When a pipetting channel picks up a tip, the tip lifts a sleeve by 5.3 mm; later a spring drives the sleeve down to throw the tip off. Design the plate at the top of that stainless sleeve. 500 a year, plus 500 mirrored for the neighbouring channel.

Datum: z = 0 at the slide's underside, y = 0 at the plane between the channels. At rest the plate's underside is at z 3.7, on the head of its guide screw; lifted, it is at z 9.
- Sleeve: 8.5 mm outside, at (20.5, -4.5), ending at the plate's underside. A bush of 7.96 mm enters it from above, with a 0.5 mm flange.
- Guide: a 4 mm shoulder screw at (33, -4.5), with a 5.5 mm spring round it that pushes with about 4.3 N.
- An inductive sensor, 4 mm in diameter, looks down from z 12 at (8.3, -4.5). It sees any metal within 2.5 mm, and tells by the lifted plate that a tip is on.
- With the sleeve lifted, the next part above is at z 11.3.

The other channel passes beyond y = 0. The sleeve is also an electrical guard, fed through the spring.

The plate has to be welded to a stainless tube, conduct, and be seen by an inductive sensor. Laser-cut 304 does all three. It is blackened after welding.

Lifted, there are 11.3 - 9 = 2.3 mm above its underside, less 0.5 for the bush's flange. I take 1.5 mm. The lifted plate's top is then at z 10.5, 1.5 mm under the sensor and within its 2.5 mm. The spring's 4.3 N acts 8.3 mm from the tube's edge: 36 N mm over 9.5 x 1.5² / 6 = 3.6 mm³ is 10 MPa.

It is 32 mm long, from under the sensor to beyond the spring, and stops 1 mm short of the plane between the channels. The 7.98 mm hole for the bush breaks through that edge. A 5 mm notch there removes the feather-thin ends that would be left. The guide hole is 4.25 mm, so the plate slides freely on its screw.

The model, in build123d:

```python
"""Ejector plate. Here z = 0 is its own underside, which at rest is at z 3.7 from the slide's; x and y are the brief's.
It stops 1 short of the plane between the channels, where the other channel passes."""

import math
from build123d import *

def rect(u0, u1, v0, v1, r=0):
    return [(u0, v0, r), (u1, v0, r), (u1, v1, r), (u0, v1, r)]


def around(centre, du, dv, r=0):
    return rect(centre[0] - du / 2, centre[0] + du / 2, centre[1] - dv / 2, centre[1] + dv / 2, r)


WELL_PITCH = 9
PROBE_X, PROBE_V = 20.5, WELL_PITCH / 2
PROBE = (PROBE_X, -PROBE_V)
EJECTOR_T = 1.5
EJECTOR_PIN = (33, -PROBE_V)
SQUEEZE_TUBE = (7, 0.4)
EJECTOR_BUSH = (SQUEEZE_TUBE[0] + 0.05, 7.88, 10)
CUT = Mode.SUBTRACT


def point(axis, level, p):
    return Vector({"x": (level, p[0], p[1]), "y": (p[0], level, p[1]), "z": (p[0], p[1], level)}[axis])


def along(axis, sign=1):
    return point(axis, math.copysign(1, sign), (0, 0))


def outline(corners, axis, level, inset=0):
    """A closed wire through corners (u, v) or (u, v, radius), with its sides moved in by inset: one size, or one for each side."""
    n, pts = len(corners), [Vector(c[0], c[1]) for c in corners]
    insets = inset if isinstance(inset, list) else [inset] * n
    turn = math.copysign(1, sum(pts[k - 1].cross(pts[k]).Z for k in range(n)))
    ways = [(pts[(k + 1) % n] - pts[k]).normalized() for k in range(n)]
    runs = []
    for k, corner in enumerate(corners):
        a, b = ways[k - 1], ways[k]
        bend = a.cross(b).Z
        p = pts[k] + (b * insets[k - 1] - a * insets[k]) * (turn / bend)
        if len(corner) < 3 or not corner[2]:
            runs.append([p])
            continue
        r = max(corner[2] - math.copysign(1, bend * turn) * (insets[k - 1] + insets[k]) / 2, 0.4)
        half = math.acos(a.dot(b)) / 2
        runs.append([p - a * r * math.tan(half), p + (b - a).normalized() * r * (1 / math.cos(half) - 1), p + b * r * math.tan(half)])
    runs = [[point(axis, level, (p.X, p.Y)) for p in run] for run in runs]
    edges = []
    for run, following in zip(runs, runs[1:] + runs[:1]):
        if len(run) == 3:
            edges.append(Edge.make_three_point_arc(*run))
        if (following[0] - run[-1]).length > 1e-6:
            edges.append(Edge.make_line(run[-1], following[0]))
    return Wire(edges)


def slab(corners, axis, a, b, inset=0):
    return Solid.extrude(Face(outline(corners, axis, a, inset)), along(axis) * (b - a))


def prism(corners, axis, a, b, mode=Mode.ADD, inset=0):
    add(slab(corners, axis, a, b, inset), mode=mode)


def rods(axis, face, points, d, depth, end_d=None):
    planes = [Plane(point(axis, face, p), z_dir=along(axis, depth)) for p in points]
    return [Solid.make_cone(d / 2, end_d / 2, abs(depth), p) if end_d else Solid.make_cylinder(d / 2, abs(depth), p) for p in planes]


def holes(axis, face, points, d, depth):
    """Holes from a face; the sign of depth is their direction."""
    add(rods(axis, face, points, d, depth), mode=CUT)


with BuildPart() as plate:
    prism(rect(5.5, 37.5, -10.5, -1, 2), "z", 0, EJECTOR_T)
    holes("z", 0, [PROBE], EJECTOR_BUSH[1] + 0.1, EJECTOR_T)
    prism(around((PROBE_X, 0), 5, 4), "z", 0, EJECTOR_T, CUT)
    holes("z", 0, [EJECTOR_PIN], 4.25, EJECTOR_T)

result = plate.part
```
